Between the two front legs of a crop-spraying drone runs a level bar that ties them together and carries the front of the liquid tank. The legs' axes are 258 mm apart. A fitting on each leg offers a 12.1 mm bore that points inward, with its mouth 31 mm and its bottom 17 mm from the leg's axis, and a level M3 cross bolt at 24 mm. The tank rests on two rubber sleeves, 22 mm long, pushed onto the bar 85 mm either side of its middle. Each presses with 27 N at rest and about 220 N in a hard landing. Fertiliser and rain reach it all the time. The yearly need is 1,200.

The bores fix the outside at 12 mm, so what remains is wall, length and material. I take 12 x 1.5 mm tube in 6061-T6, sawn, drilled in a jig and anodised black against fertiliser.

The load sits close to the ends. Taking the cross bolts as supports, a landing load of 220 N acts 20 mm from one: 4.4 N m. The tube's section modulus is 116 mm³, so the stress is 38 MPa, far below the alloy's yield of about 275. A solid bar would weigh more than twice as much for strength that isn't needed.

The length is 223 mm. The bores' bottoms are 224 mm apart, so the bar has 0.5 mm at each end and the holes, not the ends, set the legs' distance. Two 3.4 mm cross holes, 105 mm either side of the middle, take the M3 bolts. The ends are plain, so the rubber sleeves can be pushed on from either side.

The model, in build123d:

```python
"""Front rail."""

from build123d import *

M3_CLEAR = 3.4
LEG_X = 129
RAIL_D = 12
RAIL_WALL = 1.5
TEE_SEAT = 17
TEE_BOLT = 24
Y = Vector(0, 1, 0)
ON_FLOOR = (Align.CENTER, Align.CENTER, Align.MIN)


def facing(at, way):
    """A place whose z points along way."""
    return Location(Plane(origin=at, z_dir=way))


def boss(at, way, d, length, mode=Mode.ADD):
    with Locations(facing(at, way)):
        Cylinder(d / 2, length, align=ON_FLOOR, mode=mode)


def drill(at, way, d, depth):
    boss(at, way, d, depth, Mode.SUBTRACT)


with BuildPart() as rail:
    with BuildSketch(Plane.YZ):
        Circle(RAIL_D / 2)
        Circle(RAIL_D / 2 - RAIL_WALL, mode=Mode.SUBTRACT)
    extrude(amount=LEG_X - TEE_SEAT - 0.5, both=True)
    for s in (-1, 1):
        drill((s * (LEG_X - TEE_BOLT), -RAIL_D, 0), Y, M3_CLEAR, 2 * RAIL_D)

result = rail.part
```
